A painting robot's hollow upper arm has a round opening at each end, through which the fitter reaches the joint's screws and cable clamps. We need the lid, 60 a year.

- The opening is 180 mm across, in a flat milled rim about 240 mm in diameter.
- The rim has six M6 threads, 13 mm deep, evenly spaced on a 206 mm circle. The first is 30° from the arm's centre line.
- A 1 mm rubber gasket lies between.
- Paint and air hoses run over the lid along the arm's centre line. A clip holds them 70 mm from the hub's centre; the clip's 6.6 mm hole is 18 mm to one side of the hoses.
- Hose pull is up to 50 N.
- A fabric cover is drawn over it all, so nothing sharp.
- It moves with the arm, so keep it light.

A flat disc is enough, because the rim is flat and the load is small. I make it 232 mm in diameter: it stays inside the rim and leaves almost 10 mm of metal outside the six 6.6 mm holes.

The thickness comes from the gasket and the clip. Six millimetres is stiff enough to press the rubber evenly between screws 103 mm apart, and it gives six turns for an M6 thread, so the hose clip screws straight into the lid at 70 mm out and 18 mm aside. No nut has to be held inside the arm.

Aluminium 6061 keeps the disc near 0.7 kg; steel would be about 2 kg. It is laser-cut, tapped and tumbled, which takes off the edges that would catch the fabric, and then painted.

The model, in build123d:

```python
"""Hub cover."""

import math
from build123d import *

HUB_R = 122
HUB_SCREWS = 206
HUB_CLIP = 70
CLEAR = {3: 3.4, 4: 4.5, 5: 5.5, 6: 6.6, 8: 9, 10: 11, 12: 13.5, 16: 17.5, 20: 22}
CUT = Mode.SUBTRACT


def polar(r, angle):
    return r * math.cos(math.radians(angle)), r * math.sin(math.radians(angle))


def circle_of(d, count, start=0.0):
    return [polar(d / 2, start + 360 * k / count) for k in range(count)]


class Turned(BasePartObject):
    """A body of revolution about z from (diameter, z) corners; a third figure chamfers that corner."""

    def __init__(self, *outline, mode=Mode.ADD):
        points = []
        for k, (d, z, *edge) in enumerate(outline):
            here = Vector(d / 2, 0, z)
            beside = [Vector(n[0] / 2, 0, n[1]) for n in (outline[k - 1], outline[(k + 1) % len(outline)])]
            points += [here + (n - here).normalized() * edge[0] for n in beside] if edge else [here]
        super().__init__(Solid.revolve(Face(Wire.make_polygon(points)), 360, Axis.Z), mode=mode)


class Bore(Turned):
    """A flat-ended hole from the work face downward, with a lead-in if it takes a fit."""

    def __init__(self, d, depth, lead=0.0, above=0.0):
        mouth = [(d + 2 * lead, 0), (d, -lead)] if lead else [(d, above)]
        super().__init__((0, above), *mouth, (d, -depth), (0, -depth), mode=CUT)


CLIP_OFFSET = 18

with BuildPart() as cover:
    with BuildSketch():
        Circle(HUB_R - 6)
        with Locations(circle_of(HUB_SCREWS, 6, 30)):
            Circle(CLEAR[6] / 2, mode=CUT)
    extrude(amount=6)
    with Locations((HUB_CLIP, -CLIP_OFFSET, 6)):
        Bore(6, 6)

result = cover.part
```
